Users empty a chiller's 3 L tank through this outlet in a side door. It joins an inner hose to a screw cap outside.

Datum: the outlet's axis, on the door's outer face. The door is 1 mm steel with an upright slot, 17 mm wide, whose lower end is round about the axis. Two M4 studs stand inward from it at ±16, 5 above the axis. The hose behind has 8 bore and 12 outside, and needs about 17 of length to grip. The cap has an M16 × 1.5 thread and a flat seal 2 thick, whose face stops 8.6 out when the cap is home.

Liquid is water with glycol, -15 to 25 °C, with up to 0.45 m of it above. The cap is tightened by hand, about 2 N m. Emptying should take a few minutes. 2,000 a year.

Thread, flange and hose tail in one piece leave no joint to leak, so I mould the body in acetal, which stands glycol and makes a firm thread.

The threaded nipple ends 9 mm outside the door. The cap's seal stops at 8.6, so it is squeezed by 0.4 mm, a fifth of its thickness.

The cap's torque would spin a round body in its slot. A 4 mm flange behind the door reaches out to both studs, and 2 N m puts only about 60 N on each.

The tail has two barbs, 9 mm over an 8 mm neck, and reaches 24 mm behind the door's face. Its bore is 5 mm, leaving a 1.5 mm wall, and opens to 8 mm in the nipple. At 0.4 m of head, 3 L should run out in about two minutes.

The mould parts at the flange's back. Two slides form the barbs, and a ring that unscrews forms the thread.

The model, in build123d:

```python
"""Drain body."""

from build123d import *

SKIN = 1
DRAFT = 1
NIPPLE_D, NIPPLE_L, DRAIN_FLANGE, DRAIN_TAIL, DRAIN_BORE = 16, 9, 4, 24, 5  # M16 x 1.5
DRAIN_BOLT_X, DRAIN_BOLT_Y = 16, 5  # two studs take the torque of the cap
SMALL_BARB = 8


def turned(*profile):
    """A round body from its (radius, z) profile."""
    with BuildPart() as body:
        with BuildSketch(Plane.XZ):
            Polygon(*profile, align=None)
        revolve(axis=Axis.Z)
    return body.part


def barbed(d, tip):
    """The profile of a hose tail that points down, from its tip upward: two barbs 0.5 high."""
    return [(d / 2 + r, tip + z) for r, z in ((-0.3, 0), (0.5, 5), (0.5, 5.5), (0, 5.5), (0, 6.5), (0.5, 10), (0.5, 10.5), (0, 10.5))]


def holes(d, *places):
    with Locations(*places):
        Cylinder(d / 2, 12, mode=Mode.SUBTRACT)


back, r = -SKIN - DRAIN_FLANGE, NIPPLE_D / 2
with BuildPart() as body:
    with BuildSketch(Plane.XY.offset(back)):
        with Locations((0, DRAIN_BOLT_Y)):
            SlotCenterToCenter(2 * DRAIN_BOLT_X, 14)
        Circle(r + 3)
    extrude(amount=DRAIN_FLANGE, taper=DRAFT)
    add(turned((0, -DRAIN_TAIL), *barbed(SMALL_BARB, -DRAIN_TAIL), (SMALL_BARB / 2, back - 1), (SMALL_BARB / 2 + 1, back),
               (r, back), (r, NIPPLE_L - 1), (r - 1, NIPPLE_L), (0, NIPPLE_L)))
    add(turned((0, -DRAIN_TAIL), (DRAIN_BORE / 2 + 0.1, -DRAIN_TAIL), (DRAIN_BORE / 2 - 0.1, back), (4, -SKIN), (4.2, NIPPLE_L), (0, NIPPLE_L)),
        mode=Mode.SUBTRACT)
    holes(4.6, *[(k * DRAIN_BOLT_X, DRAIN_BOLT_Y) for k in (-1, 1)])

result = body.part
```
